Keep rain and knocks off the motor that extends a robot's arm: it is 63 mm in diameter and stands out from a mounting ring, whose spigot is 85.7 mm in diameter and 14 mm long with M4 threads on two opposite sides at half its length. From the spigot's shoulder the motor reaches 92 mm, and behind it the cable needs at least 70 mm to bend and be joined before it leaves through an end cap with a spigot of 85.8 mm, 10 mm long. A clamp passes 67 mm below the motor's axis, and the yearly need is 30.

Both spigots ask for a round bore of 86 mm, so a length of drawn 6061 tube does the job with a saw and a drill. Anything folded or milled would add seams or waste.

The tube is 92 mm outside, a 3 mm wall that stands up to knocks and stays 21 mm clear of the clamp. The motor has 11.5 mm of air all round.

Length comes from the cable: 92 mm of motor, 80 mm of free room and the cap's 10 mm make 182 mm.

Two opposite 4.5 mm holes, 7 mm from one end, take M4 screws into the ring. With these out, the can slides off for work on the motor. The ring's spigot leaves a gap of 0.15 mm all round, through which rain would creep in, so each time the can goes on, the spigot must be coated with non-hardening liquid gasket, and the screws with a thread-locking compound that can be undone, which also seals their threads. The other end is plain, since the cap is glued in and keeps water out there. Anodising protects the surface.

CAD program (CadQuery, mm):

```python
"""Motor can."""

import cadquery as cq

CLEARANCE = {3: 3.4, 4: 4.5, 5: 5.5, 6: 6.6, 8: 9, 10: 11, 12: 13, 16: 16.5}  # ISO 273, but M16 is closer
CAN_D = 92
CAN_BORE = 86
CAN_L = 182
CAN_SPIGOT = 14


def sleeve(d, bore, length):
    return cq.Workplane("XY").circle(d / 2).circle(bore / 2).extrude(length)


passage = (
    cq.Workplane("XZ", origin=(0, 0, CAN_SPIGOT / 2))
    .circle(CLEARANCE[4] / 2)
    .extrude(CAN_D, both=True)
)

can = sleeve(CAN_D, CAN_BORE, CAN_L).cut(passage)

result = can
```
